Bearing for the two small shafts of a bait boat: the propeller shaft and the rudder stock, each carried at both ends of a brass tube.

- Shafts: stainless steel, ground to 3.95 mm.
- Seats in the tube ends: 6.0 mm bore, at least 10 mm deep, with a 5 mm bore behind.
- Propeller shaft: 9,000 rpm in both directions, in lithium grease.
- Rudder stock: swings 35° each way, with up to 75 N sideways on the lower bearing.
- Lake water and some grit at the outer ends.
- It must not stand out of the tube, as a thrust face runs there.
- 600 a year.

Both shafts can share one plain bush. Brass runs well against ground stainless in grease, doesn't rust and matches the tube. It is turned from bar and its bore reamed to 4.0 mm, which gives the shaft 0.05 mm of play for the grease film.

The length of 10 mm fills the shallowest seat and ends flush. On the rudder it brings the pressure to 75 / (10 x 3.95) = 1.9 MPa, modest for a slow swing.

The outside is 5.96 mm. That slides into the 6.0 mm seat and leaves 0.02 mm all round for retaining compound; a press fit could close so small a bore. A 0.3 mm chamfer on one end leads it in. The other end stays square, to give the thrust face all the area there is.

The part in FreeCAD (millimetres):

```python
"""Shaft bush."""

import FreeCAD as App
import Part
from FreeCAD import Vector

BUSH_D = 5.96
BUSH_BORE = 4
BUSH_L = 10
d = BUSH_D
bore = BUSH_BORE
length = BUSH_L
lead_in = 0.3

bush = Part.makeCylinder(d / 2, length)
bottom_edges = [e for e in bush.Edges if abs(e.CenterOfMass.z) < 1e-4]
bush = bush.makeChamfer(lead_in, bottom_edges)
bush = bush.cut(Part.makeCylinder(bore / 2, length + 2, Vector(0, 0, -1)))

result = bush
Part.show(result)
```
